Design the chassis body of a four-wheeled delivery robot, 60 a year. It joins the wheels to the load and houses the battery, dry in road spray.

Datum: middle of the floor's underside; x across, y along, z up.
- End plates: inner faces 560.5 mm apart.
- Suspension brackets: on side faces 220 apart, M6 at y ±215 and ±235, z 13 and 55. Each brings 221 N upward at its wheel, x ±275, and 132 N sideways at the ground, 141 below the datum.
- Doublers: 7.94 mm plates, 100 long and 78 high, welded inside the side walls behind the brackets, at y ±225, z 7.5 to 85.5. The brackets' screws pass through them.
- Two 30 mm rails on top, z 93: M6 at x ±148, y 0 and ±170.
- Cover on top: M4 at x ±124, y ±88 and ±264.
- Battery, 160 wide and 280 long with its straps, enters from below. Its plate has M4 at x ±93, y ±51 and ±153, and at x 0, y ±153.
- Four motor drivers, cooled by the floor: M4 at x ±28 and ±72, y ±236.
- M16 cable glands in the sides: y ±105, z 23.

The part has to be frame, box and heat sink at once, so I fold it from one 3.04 mm sheet of 5052 aluminium. This alloy bends at a 4 mm inside radius and welds to the end plates and doublers. Laser and brake need no tool of their own.

The section is a channel 220 wide and 93 high. Its flanges turn outward to 330 mm, which puts rails and cover on flat metal outside the box. The floor's 168 x 288 mm opening leaves 4 mm round the battery and its straps. A wheel tips its bracket about the floor's edge with up to 221 x 0.165 + 132 x 0.141 = 55 N m, which the doublers spread over the wall from floor to flange.

Holes of 5.4 mm take pressed-in M4 nuts for cover and battery plate, as the sheet is too thin to tap. The brackets' lower holes end under 3 mm from the floor's bend and would be drawn oval, so all the bracket holes are drilled after bending. Powder coating follows the welding.

The part in CadQuery (millimetres):

```python
"""Tray. z = 0 is the ground; the brief's datum lies at z = 141. The screw holes of the suspension brackets (TOWER_SCREWS) lie close to a bend, and are drilled after it."""

import cadquery as cq

SHEET = 3.04
PLATE = 4.76
BEND_R = 4
CLEAR = {3: 3.4, 4: 4.5, 5: 5.5, 6: 6.6}  # ISO 273 medium
CLINCH = {4: (5.4, 7.9, 2), 5: (6.4, 8.7, 2)}  # shank, body, height
WHEELBASE = 450
TOWER_SCREWS = [(y, z) for z in (154, 196) for y in (-10, 10)]  # the lower pair pulls close to the tray's floor
TRAY_W, TRAY_L, TRAY_Z, TRAY_TOP, TRAY_FLANGE_W = 220, 570, 141, 234, 330
TRAY_OUTLINE = [(s * x, z) for s in (-1, 1) for x, z in [(TRAY_W / 2 - SHEET, TRAY_Z + SHEET), (TRAY_W / 2 - SHEET, TRAY_TOP),
                                                         (TRAY_FLANGE_W / 2, TRAY_TOP), (TRAY_FLANGE_W / 2, TRAY_TOP - SHEET),
                                                         (TRAY_W / 2, TRAY_TOP - SHEET), (TRAY_W / 2, TRAY_Z)][::s]]
GLAND_Y, GLAND_Z, GLAND_HOLE = 105, 164, 16.2  # M16 x 1.5
HATCH_SCREWS = [(x, y) for x in (-124, 124) for y in (-264, -88, 88, 264)]
RAIL_X = 148
RAIL_SCREWS = [(x, y) for x in (-RAIL_X, RAIL_X) for y in (-170, 0, 170)]
BELLY_OPENING = (168, 288)
BELLY_SCREWS = [(x, y) for x in (-93, 93) for y in (-153, -51, 51, 153)] + [(0, -153), (0, 153)]
DRIVER_X = 50
DRIVER_Y = 236
DRIVER_TAPS = [(-22, 0), (22, 0)]
DRIVERS = [(s * DRIVER_X, e * DRIVER_Y) for e in (-1, 1) for s in (1, -1)]
DRIVER_SCREWS = [(x + u, y + v) for x, y in DRIVERS for u, v in DRIVER_TAPS]


def holes(plane, points, diameter, depth, both=False):
    """Cylinders to cut at the points of a plane."""
    return cq.Workplane(plane).pushPoints(points).circle(diameter / 2).extrude(depth, both=both)


drilled = True

# the corners at the bends, without the flanges' free edges
bends = cq.selectors.BoxSelector((-TRAY_W / 2 - 1, -TRAY_L, 0), (TRAY_W / 2 + 1, TRAY_L, TRAY_TOP + 1))

tray = (
    cq.Workplane("XZ")
    .polyline(TRAY_OUTLINE)
    .close()
    .extrude(TRAY_L / 2 - PLATE, both=True)
    .edges("|Y").edges(bends).edges("not(<Z or >Z)")
    .fillet(BEND_R)
    .edges("|Y").edges(bends).edges("<Z or >Z")
    .fillet(BEND_R + SHEET)
)

tray = (
    tray.cut(cq.Workplane("XY").rect(*BELLY_OPENING).extrude(TRAY_TOP).edges("|Z").fillet(6))
    .cut(holes("XY", HATCH_SCREWS + BELLY_SCREWS, CLINCH[4][0], TRAY_TOP))
    .cut(holes("XY", DRIVER_SCREWS, CLEAR[4], TRAY_TOP))
    .cut(holes("XY", RAIL_SCREWS, CLEAR[6], TRAY_TOP))
)

if drilled:
    tower_holes = [(e * WHEELBASE / 2 + y, z) for e in (-1, 1) for y, z in TOWER_SCREWS]
    tray = tray.cut(holes("YZ", tower_holes, CLEAR[6], TRAY_W, both=True))
tray = tray.cut(holes("YZ", [(-GLAND_Y, GLAND_Z), (GLAND_Y, GLAND_Z)], GLAND_HOLE, TRAY_W, both=True))

result = tray
```
